An 84 mm nylon castor wheel on a garden robot needs an axle, with 20,000 made a year. Measured from the outer face of one fork leg, the legs are 3 mm thick and lie at 0 to 3 and 35 to 38 mm, each with an 8.2 mm hole. The wheel's plain bore is 31 mm long, 8.24 mm in diameter at its middle and 8.54 mm at its mouths, and turns at up to about 120 rpm in grit and wet grass. Against a kerb the wheel may press on the axle with 220 N. The wheel has to be replaceable with hand tools.

Taking the load at mid-span between the legs' middles gives 220 × 35 / 4 = 1.9 N m. On an 8 mm pin that is 38 MPa, low for stainless 304. The diameter is there for the nylon: once the bore has worn to the pin along its whole length, 220 / (8 × 31) = 0.9 MPa, low enough to run as a plain bearing without balls that grit would spoil. A new bore bears only near its narrow middle; if that is 7 mm long, a kerb brings 220 / (8 × 7) = 3.9 MPa, which nylon stands for the length of a knock.

One end has a head of 12 × 2.5 mm, which cannot pass the fork's hole. The other has a 7 mm groove for a standard retaining clip, so the wheel comes off without a press. The groove begins 38.3 mm from the head, which leaves 0.3 mm of end play over the fork. The tip is chamfered by 0.5 mm to find the second leg. Head and pin are formed in one blow from wire and the groove is rolled, so nothing is cut away.

CAD program (build123d, mm):

```python
"""Castor axle. The head's underside, on the fork's outer face, is z = 0; the pin runs toward -z."""

import math
from build123d import *

FORK_T = 3
FORK_GAP = 32
AXLE_D = 8


def outline(corners, plane=Plane.XY):
    """A face from corners (u, v, radius); a radius of 0 stays sharp."""
    path = []
    for a, p, b in zip(corners[-1:] + corners[:-1], corners, corners[1:] + corners[:1]):
        at = Vector(p[:2])
        m, n = ((Vector(q[:2]) - at).normalized() for q in (a, b))
        half = math.radians(m.get_angle(n)) / 2
        leg, bulge = p[2] / math.tan(half), p[2] / math.sin(half) - p[2]
        path.append((at + m * leg, at + (m + n).normalized() * bulge, at + n * leg))
    edges = []
    for (start, middle, end), following in zip(path, path[1:] + path[:1]):
        edges += [Edge.make_three_point_arc(start, middle, end)] if (start - end).length > 1e-6 else []
        edges.append(Edge.make_line(end, following[0]))
    return plane * Face(Wire(edges))


def turned(profile):
    """A solid of revolution about z from corners (r, z) or (r, z, radius)."""
    return Solid.revolve(outline([(*p, 0)[:3] for p in profile], Plane.XZ), 360, Axis.Z)


AXLE_GRIP, AXLE_HEAD, CLIP = FORK_GAP + 2 * FORK_T + 0.3, (12, 2.5), (7, 14, 0.9)


def axle_profile():
    r, (head, top), groove = AXLE_D / 2, AXLE_HEAD, -AXLE_GRIP - CLIP[2] - 0.05
    return [(0, top), (head / 2 - 0.5, top), (head / 2, top - 0.5), (head / 2, 0), (r, 0), (r, -AXLE_GRIP), (CLIP[0] / 2, -AXLE_GRIP), (CLIP[0] / 2, groove), (r, groove),
            (r, groove - 2), (r - 0.5, groove - 2.5), (0, groove - 2.5)]


with BuildPart() as axle:
    add(turned(axle_profile()))

result = axle.part
```
